- Protects a motor's earth wire where it passes through a cast wall.
- Wire: 1.6 mm over its insulation, with a crimped ring terminal 6 mm wide and 0.7 mm thick at its rear end. The terminal is drawn through the hole before the bush is fitted.
- Wall: aluminium, 2.7 mm thick. The cast hole is 6.5 mm across at the rear face, which is the datum, and widens to 6.8 mm at the front.
- A brake body lies directly against the front face and covers part of the hole's edge.
- The bush is fitted by hand from the rear and must stay put under vibration.
- No pressure to seal and no load beyond the wire's own pull.
- The wall reaches about 110 °C, with some friction dust.
- 20,000 a year.

At 110 °C ordinary rubber would harden, so the bush is moulded in FKM.

Its body is 6.9 mm across, 0.4 mm over the hole at the rear face, and holds by its own squeeze. The leading end narrows to 6.5 mm so that it starts into the hole by hand.

The body is 2.5 mm long in a 2.7 mm wall, which keeps it off the brake. A collar 7.8 mm across and 1 mm thick rests on the rear face, stops the bush from going through and covers the cast edge.

The 2.4 mm bore leaves 0.4 mm round the wire, so the bush slides along it before fitting. Pressing it in closes part of that gap. It guards the insulation but is not a tight seal. The ring terminal has already come through the wall, so the bush is stretched over it from the rear. The terminal measures 2 × (6 + 0.7) = 13.4 mm round and the bore 7.5 mm, a stretch of 78%; common moulding grades of FKM stand 150% or more. The terminal's edges could still nick the bore, so the first bushes must be tried over it by hand.

CAD program (build123d, mm):

```python
"""Wire bush. z = 0 is its leading end, +z runs to the rear, and the wall's rear face lies at z = 2.5."""

from build123d import *

LEAD_IN = 0.5
WIRE_BUSH = (2.4, 6.9, 2.5, 7.8, 1)  # bore, outside, length, collar, its length


def half_section(*corners):
    """A section to revolve about z, from corners (r, z) or (r, z, fillet)."""
    with BuildSketch() as section:
        with BuildLine():
            Polyline(*[c[:2] for c in corners], close=True)
        make_face()
        for r, z, radius in (c for c in corners if len(c) == 3):
            fillet(section.vertices().sort_by_distance((r, z, 0))[0], radius)
    return Plane.XZ * section.sketch


def bush(bore, outside, length, collar, collar_length):
    end = length + collar_length
    with BuildPart() as part:
        revolve(half_section(
            (bore / 2, 0), (outside / 2 - 0.2, 0), (outside / 2, LEAD_IN), (outside / 2, length), (collar / 2, length), (collar / 2, end, LEAD_IN), (bore / 2, end)), Axis.Z)
    return part.part


result = bush(*WIRE_BUSH)
```
